The wind indicator on our toy tricycle is for show, but it must turn in a 4 m/s wind from any horizontal direction, and without oil.

Its rotor hangs on an upright stalk. Take the stalk's top as zero, in mm:
- Stalk: 4.4 across, 5.0 tall, standing on a sleeve 7.3 across. Its top narrows to a crown 2.5 across.
- A fixed 2.0 pin rises from the crown. The underside of its head, 7.6 across, is at +1.7.
- Within the rotor's sweep, one headlamp lies 13 below the crown, and the cap at the foot of the arm that carries the stalk lies 12 below it.

Nothing else at the rotor's height stands nearer than 31 to the pin's axis. The rotor should be light, because all its weight rests on the crown. Children will flick it with a finger. We need 60,000 a year.

Cups catch wind from every side, so the rotor needs no vane to face it. Four of them, 10.2 mm across on a 15 mm orbit, bring the radius to 21 mm with the 0.9 mm stubs on their outer ends. I expect about 9 µN·m from them at 4 m/s, less perhaps 1 for the openings under their backs, against 6 of dry friction. That margin is thin and must be tested.

Friction is kept down by where the rotor rests. A 5 mm recess goes over the stalk, and its roof sits on the narrow crown, so rubbing happens at a radius of at most 1.25 mm. The support lies 1 mm above the middle of the arms and about 0.6 above the centre of mass, which keeps the rotor from tipping. The pin's hole is 2.25 mm, with 0.4 mm of play under the head and 0.3 above the sleeve.

It is moulded in ABS. A closed cup facing sideways would need a slide in the tool, so each cup is a hood that is open below, and the core draws straight down. A solid back would be up to 4.2 mm thick: it would sink as it cools, and four of them would hold over half of a rotor of 1.5 g. So each back is cored out from below to walls of about 1.3 mm, which saves some 0.17 g and leaves 1.3. The core draws straight while the dome curves in, so the back's skin thins on its way down; it stops at a blunt edge 0.5 mm thick. Small gussets join the 3.3 mm arms to the hub against flicks.

The part in build123d (millimetres):

```python
"""Anemometer rotor. Its origin lies on the pin's axis in the middle of the arms, 1 mm below the stalk's top, with z up."""

import math
from build123d import *

DRAFT = 1.0
FINE_DRAFT = 0.6
RUN = 0.25
LEAD = 0.3
END_PLAY = 0.3
MAST_D = 2.0
STALK_D = 4.4
ROTOR_SEAT = 1.0
ROTOR_LOW = 3.7
ROTOR_HIGH = 2.3
ROTOR_D = 7.4
ROTOR_FOOT_D = 8.6
ROTOR_FOOT = 2.3
CUPS, CUP_ORBIT, CUP_R, CUP_ARM_D = 4, 15.0, 5.1, 3.3


def lean(height, degrees=DRAFT):
    return abs(height) * math.tan(math.radians(degrees))


def outline(*corners):
    """A face through (x, y) corners; a third number rounds that corner."""
    face = Face(Wire.make_polygon([c[:2] for c in corners]))
    for x, y, radius in (c for c in corners if len(c) > 2):
        face = face.fillet_2d(radius, [face.vertices().sort_by_distance((x, y, 0))[0]])
    return face if face.normal_at().Z > 0 else -face


def prism(face, z0, z1, draft=DRAFT):
    """The face at level z0, drawn to level z1 and narrowing on its way."""
    reach = (0, 0, abs(z1 - z0))
    solid = Solid.extrude_taper(face, reach, draft) if draft else Solid.extrude(face, reach)
    return Pos(0, 0, z0) * (solid if z1 > z0 else solid.mirror(Plane.XY))


def drawn(face, z0, z1, draft=DRAFT, on=Plane.XY, mode=Mode.ADD):
    add(on * prism(face, z0, z1, draft), mode=mode)


def turned(*profile, at=(0, 0), on=Plane.XY, start=0, arc=360, mode=Mode.ADD):
    """Revolves a closed profile of (radius, level) corners."""
    add(on * Pos(*at) * Rot(0, 0, start) * Solid.revolve(Plane.XZ * outline(*profile), arc, Axis.Z), mode=mode)


def boss(d, z0, z1, draft=DRAFT, **where):
    turned((0, z0), (d / 2, z0), (d / 2 - lean(z1 - z0, draft), z1), (0, z1), **where)


def shank(d, z0, z1, land):
    """Corners from z0 on: straight for the length of its land, then with draft. Pins and their holes share this taper."""
    if land is None:
        return [(d / 2, z1)]
    straight = z0 + math.copysign(land, z1 - z0)
    return [(d / 2, straight)] * bool(land) + [(d / 2 - lean(z1 - straight, FINE_DRAFT), z1)]


def peg(d, z0, z1, land=None, **where):
    """A pin with a lead-in at its tip z1."""
    side = shank(d, z0, z1 - math.copysign(LEAD, z1 - z0), land)
    turned((0, z0), (d / 2, z0), *side, (side[-1][0] - LEAD, z1), (0, z1), **where)


def socket(d, z0, z1, land=None, mode=Mode.SUBTRACT, **where):
    """A hole with a lead-in at its mouth z0."""
    throat = z0 + math.copysign(LEAD, z1 - z0)
    turned((0, z0), (d / 2 + LEAD, z0), (d / 2, throat), *shank(d, throat, z1, land and land - LEAD), (0, z1), mode=mode, **where)


with BuildPart() as cup:  # the hollow is open below, so that the mould leaves it
    add(Pos(CUP_ORBIT, -0.5, 0) * Rot(90, 0, 0) * Solid.make_sphere(CUP_R))
    drawn(outline((-6, -6), (0.55, -6), (0.4, 0), (-2.2, 0), (-2.1, 6), (-6, 6)), 5, 25, 0, Plane.YZ, Mode.SUBTRACT)
    with BuildPart(mode=Mode.SUBTRACT):
        boss(2 * CUP_R - 2.6, -1, 3, 0, at=(CUP_ORBIT, 0), on=Plane.XZ)
        drawn(outline((-6, -6), (0.55, -6), (0.25, 6), (-6, 6)), 5, 25, 0, Plane.YZ, Mode.INTERSECT)
    with BuildPart(mode=Mode.SUBTRACT):  # the back is cored from below to walls of about 1.3, and its skin stops at a blunt edge
        turned((0, -6), (6, -6), (6, -2.7), (3.85, -2.7), (3.8, 0), (3.4, 1.7), (2.0, 3.2), (0, 3.2), at=(CUP_ORBIT, -0.5))
        drawn(outline((1.6, -7), (7, -7), (7, 6), (1.8, 6)), 5, 25, 0, Plane.YZ, Mode.INTERSECT)
    boss(CUP_ARM_D, 2, CUP_ORBIT - CUP_R + 1.1, 0, on=Plane.YZ)
    peg(2.2, CUP_ORBIT + CUP_R - 1.1, CUP_ORBIT + CUP_R + 0.9, on=Plane.YZ)
    drawn(outline((3, 0), (6.4, 0), (6.4, -0.5), (ROTOR_FOOT_D / 2, -ROTOR_FOOT - 0.3), (3, -ROTOR_FOOT - 0.3)), 0.1 - CUP_ARM_D / 2, CUP_ARM_D / 2 - 0.1, 0, Plane.XZ)
with BuildPart() as rotor:
    turned((0, -ROTOR_LOW), (ROTOR_FOOT_D / 2 - 0.05, -ROTOR_LOW, 0.5), (ROTOR_FOOT_D / 2, -ROTOR_FOOT), (ROTOR_D / 2 + 0.1, -ROTOR_FOOT), (ROTOR_D / 2, ROTOR_HIGH), (0, ROTOR_HIGH))
    with PolarLocations(0, CUPS):
        add(cup.part)
    socket(STALK_D + 2 * END_PLAY, -ROTOR_LOW, ROTOR_SEAT, 0)
    socket(MAST_D + RUN, ROTOR_HIGH, ROTOR_SEAT)

result = rotor.part
```
